Six links of a toy car each swing on a pin through 75 degrees, so 600,000 pins are needed a year. The pin passes through a plastic fork, whose two ears are 2.4 mm thick with their outer faces 19.8 mm apart and have bores of 2.46 mm, and through the link's eye between them, which is 14.4 mm wide with a bore of 2.6 mm and must turn freely. It is pushed in from one side by hand tool, must stay there for the toy's life with one end in plain view, and carries up to 180 N across it when a child leans on the car, in dust and now and then damp.

A pin in such numbers is headed from wire, with no turning and hardly any waste. I take C10C, which is soft enough to head and, if cold-drawn, still strong here. In shear, 180 N over two sections of 4.9 mm² is only 18 MPa, but bending asks far more. At worst the eye presses evenly along its 14.4 mm and the ears, 17.4 mm apart from middle to middle, merely support the pin. The moment is then 90 N x (8.7 - 3.6) mm = 459 N mm, and with a section modulus of 1.53 mm³ that makes 300 MPa. Annealed wire could stay bent after that, so the wire must be ordered cold-drawn, with a yield strength of at least 350 MPa, and not be annealed after heading.

The shank is 2.5 mm thick. That is 0.04 mm more than the ears' bores and 0.1 mm less than the eye's, so the pin sits fast in the fork and the link turns on it.  The length under the head is 20 mm, so the tip ends about flush with the far ear.

The head, 4.2 mm across and 1.2 mm high, stops the pin at the right depth, and its edge is rounded by 0.8 mm because fingers reach it. The tip narrows over 0.5 mm to find the bores. Nickel plating keeps rust off and the visible head bright.

The model, in CadQuery:

```python
"""Pivot pin."""

import cadquery as cq

PIVOT_D = 2.5
PIVOT_L, PIVOT_HEAD_D, PIVOT_HEAD_H = 20, 4.2, 1.2

r, head = PIVOT_D / 2, PIVOT_HEAD_D / 2
pin = (
    cq.Workplane("XZ")
    .polyline([(0, -PIVOT_L), (r - 0.3, -PIVOT_L), (r, 0.5 - PIVOT_L), (r, 0), (head, 0), (head, PIVOT_HEAD_H), (0, PIVOT_HEAD_H)])
    .close()
    .revolve(360, (0, 0), (0, 1))
    .faces(">Z")
    .edges()
    .fillet(0.8)
)

result = pin
```
